- The face of a 28-key panel on a laboratory instrument. Users find the keys by touch, sometimes with gloves wet with water, methanol, acetonitrile or ethanol, and wipe the panel clean.
- Datum: middle of the keypad; x across, y up.
- Lies in a recess 0.5 deep and 229.4 wide, from y -22.7 up to a display window whose edge is at y 23.
- Behind it, switches work through 9 mm holes: 14 columns at 16 mm pitch, centred, in rows at y +7.5 and -7.5.
- A switch needs about 2.5 N and 0.3 mm of travel.
- No liquid may pass between the keys.
- Yearly need: 1,000.

A single film over all 28 switches leaves no gaps for liquid, which separate key caps would. It is 0.25 mm polyester, in a grade for embossed keys, formed hot between simple dies, and measures 229 × 45 mm. That leaves 0.2 mm at each side of the recess and 0.5 mm to the display window.

Polyester withstands splashes of all four liquids. Polycarbonate doesn't: acetonitrile attacks it, and methanol can crack it where it is stressed, as at the borders of the keys, which then let liquid in. The 0.25 mm polyester is about as stiff in bending as 0.3 mm polycarbonate.

Each key is a raised field of 13.5 × 11 mm at its foot, 0.7 mm high with 45° flanks and rounded corners. The film's base lies 0.25 mm below the panel's face and the key tops stand 0.45 mm above it, so fingers can feel them. The hollow under each key and its sloping border let the top sink by the 0.3 mm that the switch needs. The force that the film adds is to be tested.

Between keys, 2.5 mm of flat film remains across and 4 mm between the rows. The adhesive holds there and along the edges.

CAD program (CadQuery, mm):

```python
"""Keypad."""

import cadquery as cq

KEY_ROWS, KEY_PITCH, KEY_SIZE, KEY_RISE = (182.5, 167.5), 16, (13.5, 11), 0.7
KEYS = [((6.5 - k) * KEY_PITCH, z) for z in KEY_ROWS for k in range(14)]
KEYPAD_W = 229
KEYPAD_Z = (152.5, 197.5)
KEYPAD_T = 0.25  # polyester film


def keys(lift):
    """The keys of the keypad's face, or with lift = -KEYPAD_T the hollows in its back."""
    outline = (
        cq.Sketch()
        .rect(KEY_SIZE[0] + 0.8 * lift, KEY_SIZE[1] + 0.8 * lift)
        .vertices()
        .fillet(1.5 + 0.4 * lift)
    )
    key = cq.Workplane("XY").placeSketch(outline).extrude(KEY_RISE, taper=45).val()
    return (
        cq.Workplane("XY", origin=(0, 0, KEYPAD_T + lift))
        .pushPoints([(-y, z - sum(KEYPAD_Z) / 2) for y, z in KEYS])
        .eachpoint(lambda loc: key.moved(loc))
    )


result = (
    cq.Workplane("XY")
    .box(KEYPAD_W, KEYPAD_Z[1] - KEYPAD_Z[0], KEYPAD_T, centered=(True, True, False))
    .union(keys(0))
    .cut(keys(-KEYPAD_T))
)
```
